A vacuum adapter needs a central piece that links its flange to a 6 mm tube joint. Measure from the end on the vacuum side, z = 0.

- Flange: 6.35 mm H7 hole from z = 0 to 6.1; permanent welded joint at z = 0. Screw heads behind it reach z = 10.1 and lie outside a 20 mm circle.
- Tube: 6 mm outside, 1 mm wall, square-cut; it needs a stop. Passage at least 4 mm.
- Front ferrule: 6.6 mm nose at z = 30.3 when finger-tight, widening at 15° to the axis. Its tip must close first, and it moves in 0.7 mm.
- Nut: 7/16-20 UNF, mouth at z = 26.8, then 1.6 mm nearer the flange. Tightening torque up to 15 N·m must not reach the weld.
- Side load: 100 N at z = 39.5, without yielding.
- 1e-9 mbar, dry gases, -196 to 300 °C. 2,000 a year.

Bending decides the stub. With 6.354 mm outside and a 4.8 mm bore, 100 N gives 100 × 33.6 / 17.0 = 198 MPa near the flange's back. Cold-drawn 304 yields at about 350 MPa; annealed bar would have almost no margin. The press fit lets the hole carry this load, but it has to be a light one. An H7/r6 fit can be 0.02 mm tight, and that squeeze alone gives about 193,000 × 0.02 / 6.37 = 600 MPa at the bore, so the stub would yield before any side load. Each stub is therefore ground 0.002 to 0.006 mm larger than its own hole; the model has 0.004 mm. At 0.006 mm, squeeze and bending together come to about 300 MPa. A bar that yields at 350 MPa holds that cold, but at 300 °C it keeps only about three quarters of its yield, 0.75 × 350 = 260 MPa. So the bar is 304 drawn harder, to +C800, with a yield of at least 500 MPa cold and thus about 375 at 300 °C. Both the light fit and the harder bar are still to be tested.

A 12 mm hexagon takes a second spanner, so the nut's torque stays off stub and weld. It starts at z = 16.9, 6.8 mm beyond the screw heads.

The bore opens to a 6.1 mm socket, and the step stops the tube. The mouth is a 20° cone, steeper than the ferrule's 15°, so the ferrule's tip touches first. A 9.3 mm neck lets the threading tool run out.

Stock hexagon bar is sawn, then turned in two chuckings: stub and passage first, then thread, socket and cone together, which keeps the cone true to the thread. Last, each stub is ground to the measured hole of its own flange, and the two stay paired until they are welded.

The part in FreeCAD (millimetres):

```python
"""Body. Weld end on z = 0."""

import math

import FreeCAD as App
import Part
from FreeCAD import Vector


def run(d1, d2, angle):
    """Length of a cone from diameter d1 to d2, its side at this angle to the axis."""
    return abs(d2 - d1) / 2 / math.tan(math.radians(angle))


FLANGE_T = 7.3
STUB_HOLE = 6.35
RECESS_DEPTH = 1.2
TUBE_BORE = 6.1
THREAD_D = 11.11
HEX_CHAMFER_ANGLE = 60
# Bar: 304 cold-drawn to +C800, yield at least 500 MPa, for the stub's squeeze and side load at 300 C
STUB_D, STUB_FREE = STUB_HOLE + 0.004, 10.8  # ground 0.002 to 0.006 larger than its own flange's hole
STUB_TIP_D, STUB_TIP_ANGLE = 6.2, 15  # lead-in, which melts into the seam
BODY_AF, BODY_CORNER_D, BODY_HEX_L = 12, 13.5, 5
NECK_D, NECK_L, NECK_FILLET = 9.3, 3, 0.4
PORT_L, PILOT_L = 10.3, 0.5  # hexagon to mouth, and the plain lead before the thread
BORE_D = 4.8
SOCKET_DEPTH = 7.9  # the tube stops on the step between bore and socket
MOUTH_D, CONE_ANGLE = 8, 20  # sealing cone
STUB_L = FLANGE_T - RECESS_DEPTH + STUB_FREE
STUB_TIP_L = run(STUB_TIP_D, STUB_D, STUB_TIP_ANGLE)
NECK_Z = STUB_L + BODY_HEX_L
BODY_L = NECK_Z + PORT_L
BODY_CHAMFER = run(BODY_AF, BODY_CORNER_D, HEX_CHAMFER_ANGLE)
THREAD_CHAMFER = run(NECK_D, THREAD_D, 45)
THREAD_FROM, THREAD_TO = NECK_Z + NECK_L, BODY_L - PILOT_L
CONE_L = run(TUBE_BORE, MOUTH_D, CONE_ANGLE)


def half_section(points):
    """Points of a turned outline in the XZ plane, from (diameter, z) pairs."""
    return [Vector(d / 2, 0, z) for d, z in points]


# Stub, hexagon blank, neck and thread
outside = half_section([
    (0, 0), (STUB_TIP_D, 0), (STUB_D, STUB_TIP_L), (STUB_D, STUB_L),
    (BODY_AF, STUB_L), (BODY_CORNER_D, STUB_L + BODY_CHAMFER),
    (BODY_CORNER_D, NECK_Z - BODY_CHAMFER), (BODY_AF, NECK_Z),
    (NECK_D, NECK_Z), (NECK_D, THREAD_FROM),
    (THREAD_D, THREAD_FROM + THREAD_CHAMFER), (THREAD_D, THREAD_TO - THREAD_CHAMFER),
    (NECK_D, THREAD_TO), (NECK_D, BODY_L), (0, BODY_L)])
profile = Part.Face(Part.makePolygon(outside + outside[:1]))
body = profile.revolve(Vector(0, 0, 0), Vector(0, 0, 1), 360)

# The root circles each start and end on their point of the outline
roots = half_section([(STUB_D, STUB_L), (NECK_D, NECK_Z)])
root_edges = [e for e in body.Edges
              if isinstance(e.Curve, Part.Circle)
              and any(e.Vertexes[0].Point.distanceToPoint(root) < 1e-4 for root in roots)]
body = body.makeFillet(NECK_FILLET, root_edges)

corner_r = BODY_AF / 2 / math.cos(math.radians(30))
corners = [Vector(corner_r * math.cos(math.radians(60 * i)),
                  corner_r * math.sin(math.radians(60 * i)), 0) for i in range(6)]
hexagon = Part.Face(Part.makePolygon(corners + corners[:1])).extrude(Vector(0, 0, BODY_L))
body = body.common(hexagon).removeSplitter()

# Passage, tube socket and sealing cone
bore = Part.makeCylinder(BORE_D / 2, BODY_L)
socket = Part.makeCylinder(TUBE_BORE / 2, SOCKET_DEPTH, Vector(0, 0, BODY_L - SOCKET_DEPTH))
cone = Part.makeCone(TUBE_BORE / 2, MOUTH_D / 2, CONE_L, Vector(0, 0, BODY_L - CONE_L))
body = body.cut(bore).cut(socket).cut(cone)

result = body.removeSplitter()
Part.show(result)
```
